A gripper has two of these jaws, one turned 180° about the vertical centre line; 1,000 a year. Datum: centre line x = 0, guide rods z = 0, jaw open. It closes 12 mm towards x = 0.

- Two 8 mm rods along x at y = ±9; bought plain bushes 8 x 10 x 8.
- Housing channel 32 wide, 15 high about the rods; a 15.8 mm slot runs from z = -11 to the top at z = 12. Keep 0.4 mm clear.
- Stops: end plate at x = 39; closed, the other jaw at x = 0.
- Pinion axis x = 17, z = -21.5; pitch radius 12, module 1, 20°, 12 wide, sliding in along y. A tooth gap lies at x = 19.58.
- Finger face x = 25; M5 through at z = 18.5 and 35.5.
- Load: 247 N along x at z = 102. Bush friction is 0.1; lose as little grip as possible. Blows reach the teeth.

Friction under a long finger falls as the bushes move apart, but the stops leave only a 27 mm block. Inside it, bush centres could be 18.5 mm apart. So a 13 mm sleeve runs 12.5 mm past the block's nose on one rod, and a 13.8 mm notch on the other rod receives the other jaw's sleeve. The centres are now 31 mm apart, and each of those two bushes carries 247 x 111.5 / 31 = 888 N.

Post, block and rack are one piece of 42CrMo4, milled from bar. The rack is induction hardened against the blows, the bush seats are ground and the rest is nickel plated.

The post is 12 x 15 mm. At the lower finger hole it sees 247 x 83.5 / 240 = 86 MPa. The block is 31.2 x 14.2 mm, which leaves the 0.4 mm gaps. The rack has eight gaps, and chamfered tooth ends let the pinion slide in.

The part in build123d (millimetres):

```python
"""Jaw: x = 0 on the outer face of its post, 37 from the gripper's centre line when open; z = 0 level with the guide rods."""

import math
from collections import namedtuple
from build123d import *

Thread = namedtuple("Thread", "d pitch core mouth clear counterbore", defaults=(None, None))
M5 = Thread(5, 0.8, 4.2, 6, 5.5, 9.5)
LEAD_ANGLE = 30  # of the lead-ins for the bushes
STROKE = 12
MODULE = 1
TEETH = 24
PRESSURE_ANGLE = 20
BACKLASH = 0.06  # off the teeth of each pinion and each rack, which are hardened and not ground
PITCH = math.pi * MODULE
PITCH_R = MODULE * TEETH / 2
ADDENDUM, DEDENDUM = MODULE, 1.25 * MODULE
PINION_W = 12
TOOTH_LEAD = 1  # chamfer on the ends of the teeth, which slide into mesh
JAW_RACK_W = PINION_W
JAW_BUSH_OD = 10
JAW_BUSH_LEAD = 1  # the bush's maker asks for 20 degrees and the countersink cuts 30
FLANGE_H = 12
BODY_L = 82
BODY_H = 48
TOP = FLANGE_H + BODY_H
PINION_Z = FLANGE_H + 14.5
GUIDE_Y, GUIDE_Z = 9, TOP - 12
CHANNEL_W, CHANNEL_H = 32, 15
SLIDE_GAP = 0.4  # a side: the rods bow 0.13 at the block under the longest finger, and the housing backs them only in a crash
PILOT_H = 2
OPEN_GAP = 50
POST_T, POST_W, POST_H = 12, 15, 28
POST_EDGE = 0.4
FINGER_HOLE_TIP, FINGER_HOLE_PITCH = 4.5, 17  # M5 through
JAW_X = OPEN_GAP / 2 + POST_T
JAW_TIP = TOP + POST_H - GUIDE_Z
FINGER_HOLE_Z = (JAW_TIP - FINGER_HOLE_TIP, JAW_TIP - FINGER_HOLE_TIP - FINGER_HOLE_PITCH)
HEEL_X, NOSE_X = BODY_L / 2 - PILOT_H - JAW_X, STROKE - JAW_X  # the stops: open on the end plate, closed on the other jaw
BLOCK_L, BLOCK_W, BLOCK_H = HEEL_X - NOSE_X, CHANNEL_W - 2 * SLIDE_GAP, CHANNEL_H - 2 * SLIDE_GAP
SLEEVE_D, SLEEVE_END_GAP = 13, 0.5
NOTCH_D, NOTCH_X = SLEEVE_D + 2 * SLIDE_GAP, -POST_T
SLEEVE_L = NOTCH_X - NOSE_X - SLEEVE_END_GAP
SLEEVE_X = NOSE_X - SLEEVE_L
JAW_RACK_Z = PINION_Z + PITCH_R - GUIDE_Z  # pitch line
JAW_GAPS, JAW_GAP_X = 8, NOSE_X + 1.3  # the first gap lies so that two teeth of each rack bear at both stops


def tan(degrees):
    return math.tan(math.radians(degrees))


def turned(outline):
    """A body of revolution about z, from its (radius, z) outline."""
    with BuildPart() as body:
        with BuildSketch(Plane.XZ):
            Polygon(*outline, align=None)
        revolve(axis=Axis.Z)
    return body.part


def through_hole(d, length, lead, angle=45):
    """A bore with a lead-in at each end, downward from z = 0."""
    rim = d / 2 + lead * tan(angle)
    return turned([(0, 0), (rim, 0), (d / 2, -lead), (d / 2, lead - length), (rim, -length), (0, -length)])


def rack_gap():
    """One tooth gap of a rack: the pitch line on x, the teeth pointing to +y."""
    half = PITCH / 4 + BACKLASH / 2
    root, out = half - DEDENDUM * tan(PRESSURE_ANGLE), half + ADDENDUM * tan(PRESSURE_ANGLE)
    with BuildSketch() as gap:
        Polygon((-root, -DEDENDUM), (root, -DEDENDUM), (out, ADDENDUM), (-out, ADDENDUM), align=None)
    return gap.sketch


with BuildPart() as jaw:
    # slide block with its sleeve and notch
    with BuildSketch(Plane.YZ.offset(HEEL_X)):
        Rectangle(BLOCK_W, BLOCK_H)
    extrude(amount=-BLOCK_L)
    chamfer(jaw.edges().filter_by(Axis.Z).group_by(Axis.X)[-1], POST_EDGE)
    with BuildSketch(Plane.YZ.offset(NOSE_X)):
        with Locations((-GUIDE_Y, 0)):
            Circle(SLEEVE_D / 2)
    extrude(amount=-SLEEVE_L)
    chamfer(jaw.edges().group_by(Axis.X)[0], POST_EDGE)
    with BuildSketch(Plane.YZ.offset(NOSE_X)):
        with Locations((GUIDE_Y, 0)):
            Circle(NOTCH_D / 2)
        with Locations((JAW_RACK_W / 2, 0)):
            Rectangle(BLOCK_W / 2, BLOCK_H, align=(Align.MIN, Align.CENTER))
    extrude(amount=NOTCH_X - NOSE_X, mode=Mode.SUBTRACT)
    # bar that carries the rack
    with BuildSketch(Plane.YZ.offset(HEEL_X)) as bar:
        with Locations((0, -BLOCK_H / 2)):
            Rectangle(JAW_RACK_W, ADDENDUM - JAW_RACK_Z - BLOCK_H / 2, align=(Align.CENTER, Align.MAX))
        chamfer(bar.vertices().group_by(Axis.Y)[0], TOOTH_LEAD)
    extrude(amount=JAW_GAP_X - HEEL_X)
    # post
    with BuildSketch(Plane.XY.offset(BLOCK_H / 2)) as post:
        Rectangle(POST_T, POST_W, align=(Align.MAX, Align.CENTER))
        chamfer(post.vertices(), POST_EDGE)
    extrude(amount=JAW_TIP - BLOCK_H / 2)
    chamfer(jaw.edges().group_by(Axis.Z)[-1], POST_EDGE)
    # rack
    with BuildSketch(Plane((JAW_GAP_X, 0, JAW_RACK_Z), (1, 0, 0), (0, 1, 0))):
        with Locations(*[(k * PITCH, 0) for k in range(JAW_GAPS)]):
            add(rack_gap())
    extrude(amount=JAW_RACK_W / 2, both=True, mode=Mode.SUBTRACT)
    # seats of the bushes
    with Locations(*[Pos(HEEL_X, y, 0) * Rot(0, 90, 0) for y in (-GUIDE_Y, GUIDE_Y)]):
        add(through_hole(JAW_BUSH_OD, HEEL_X - SLEEVE_X, JAW_BUSH_LEAD, LEAD_ANGLE), mode=Mode.SUBTRACT)
    # finger threads
    with Locations(*[Pos(0, 0, z) * Rot(0, 90, 0) for z in FINGER_HOLE_Z]):
        add(through_hole(M5.d, POST_T, (M5.mouth - M5.d) / 2), mode=Mode.SUBTRACT)

result = jaw.part
```
